- Keeps a suspension arm in the middle of its roller bogie, one on each side of the arm.
- Pin: 11.96 diameter, 90.3 long, through the arm and between the bogie links, each held to its end by an M6 screw.
- Links: inner faces 90.3 apart.
- Arm: 18 thick, with a bush flange 1 thick and 20 across on each face. It rocks 15° each way and must stay free.
- Rollers turn 20.9 from the pin's axis.
- Side load when the robot turns on the spot: about 450 N.
- Wet grit.
- 320 a year.

What remains beside the arm is (90.3 − 18 − 2) / 2 = 35.15 mm. I make the sleeve 34.9 mm long, so that the two together leave 0.5 mm of float and the arm rocks freely.

The 12.1 mm bore slides over the pin. An outside of 18 mm keeps the end within the bush's 20 mm flange and well clear of the rollers. With 0.5 mm chamfers, the end face has 112 mm², so 450 N presses with 4 MPa.

It is turned and drilled from 6061-T6 bar and parted to length; only the length needs care. Anodising protects it from wet grit. Both ends are alike, so it can't go in the wrong way round.

The model, in build123d:

```python
"""Bogie sleeve."""

from build123d import *

EDGE = 0.5  # lead-in chamfers
ARM_T = 18
SLEEVE_D = 18
SLEEVE_BORE = 12.1
BUSH = (12, 14, 9, 20, 1)  # bore, outside, length, flange, its thickness
BOGIE_W = 90.3
UP = (Align.CENTER, Align.CENTER, Align.MIN)
CUT = Mode.SUBTRACT


def barrel(d, z0, z1, mode=Mode.ADD):
    with Locations((0, 0, min(z0, z1))):
        Cylinder(d / 2, abs(z1 - z0), align=UP, mode=mode)


def break_rims(builder, rims, size=EDGE):
    """Chamfers the circles about z that are given as (diameter, z)."""
    circles = builder.edges().filter_by(GeomType.CIRCLE)
    chamfer([e for e in circles if any(abs(e.radius - d / 2) < 1e-3 and (e.arc_center - Vector(0, 0, z)).length < 1e-3 for d, z in rims)], size)


def sleeve_length(between):
    return round((between - ARM_T) / 2 - BUSH[4] - 0.22, 1)


d = SLEEVE_D
bore = SLEEVE_BORE
length = sleeve_length(BOGIE_W)
edge = EDGE

with BuildPart() as part:
    barrel(d, 0, length)
    barrel(bore, 0, length, CUT)
    if edge:
        break_rims(part, [(d, 0), (d, length)], edge)

result = part.part
```
